When the player lets go of the key, something must keep a metronome's mainspring from unwinding. Design that pawl. Datum: the winding arbor's axis; x to the right, y backward, z up.

The ratchet wheel has 20 teeth, 16 mm over the tips and 14 mm at the roots, with radial holding faces. It lies between x = 4.0 and 5.2. It must be stopped when its lowest point tries to move backward, and click past the other way, about 300 teeth per wind. The worst torque to hold is 0.2 N·m, left in the spring by a heavy hand.

The frame's web stands at y = 16 and faces forward. It has two holes for 1.5 mm rivets at x = 2.5, z = −2.5 and 2.5. An escape wheel of 25.6 mm diameter turns between x = −2.2 and 2.2, its axis 17.5 mm below the datum. 100,000 a year.

A separate lever would need a pivot and a return spring. One strip of spring steel does all three jobs: it is stamped, bent once and blackened.

The foot lies flat on the web under both rivets. The blade runs forward under the ratchet and stands in a tooth root 18° past the lowest point, 6.66 mm below the axis. The load is then nearly straight along it: 200/6.66 = 30 N. At 0.25 × 1.8 mm and 12.6 mm free length it buckles at about 60 N if the root is held, and the web backs the foot against the push.

Each tooth lifts the tip about 1 mm, which bends the blade to 1.5Etδ/L² ≈ 500 MPa, well within spring steel.

The blade keeps to x = 3.2 to 5.0, 1 mm clear of the escape wheel. Behind that wheel it widens to the foot's 5 mm, so that the bend is the strong part. The bend's radius is 1 mm, four thicknesses, to avoid cracks.

CAD program (CadQuery, mm):

```python
"""Pawl. A strip that stands against the ratchet's teeth from the frame's web.
The winding arbor's axis, the brief's datum, lies here at y = 18, z = 69 (KEY_Y, KEY_Z)."""

from math import cos, radians, sin
import cadquery as cq

HEIGHT = 110
BACK = 38.5
KEY_Y = 18
KEY_Z = 69
PLAY = 0.1
RATCHET_ROOT = 7
RATCHET_TEETH = 20
PAWL_T, PAWL_R, PAWL_W, PAWL_FOOT, PAWL_TOP, PAWL_TAPER = 0.25, 1, 1.8, 5, 74, (27, 31)
RIVET_D, RIVET_X, RIVET_ZS = 1.5, 2.5, (66.5, 71.5)
WEB_Y = 34


def polar(r, angle):
    return r * cos(radians(angle)), r * sin(radians(angle))


def front(y):
    """An upright plane at depth y that faces the player."""
    return cq.Workplane("XZ", origin=(0, y, 0))


def pawl_tip():
    """The root of the ratchet tooth that the pawl lies in, as (y, z)."""
    y, z = polar(RATCHET_ROOT, -90 + 360 / RATCHET_TEETH)
    return KEY_Y + y, KEY_Z + z


def pawl_plan():
    """(x, y) round the pawl's blade from its root: wide through the bend, narrow beside the escape wheel."""
    left, right, tip = RIVET_X - PAWL_FOOT / 2, RIVET_X + PAWL_FOOT / 2, pawl_tip()[0]
    return [(left, PAWL_TAPER[1]), (right - PAWL_W, PAWL_TAPER[0]), (right - PAWL_W, tip), (right, tip)]


tip_y, tip_z = pawl_tip()
bend_y, bend_z = WEB_Y - PAWL_T - PAWL_R, tip_z + PAWL_R

strip = (
    cq.Workplane("YZ", origin=(RIVET_X, 0, 0))
    .moveTo(tip_y, tip_z)
    .lineTo(bend_y, tip_z)
    .tangentArcPoint((WEB_Y - PAWL_T, bend_z), relative=False)
    .lineTo(WEB_Y - PAWL_T, PAWL_TOP)
    .lineTo(WEB_Y, PAWL_TOP)
    .lineTo(WEB_Y, bend_z)
    .tangentArcPoint((bend_y, tip_z - PAWL_T), relative=False)
    .lineTo(tip_y, tip_z - PAWL_T)
    .close()
    .extrude(PAWL_FOOT / 2, both=True)
)
plan = (
    cq.Workplane("XY")
    .polyline(pawl_plan() + [(RIVET_X + PAWL_FOOT / 2, BACK), (RIVET_X - PAWL_FOOT / 2, BACK)])
    .close()
    .extrude(HEIGHT)
)
rivet_holes = (
    front(WEB_Y)
    .pushPoints([(RIVET_X, z) for z in RIVET_ZS])
    .circle((RIVET_D + PLAY) / 2)
    .extrude(2 * PAWL_T, both=True)
)

result = strip.intersect(plan).cut(rivet_holes)
```
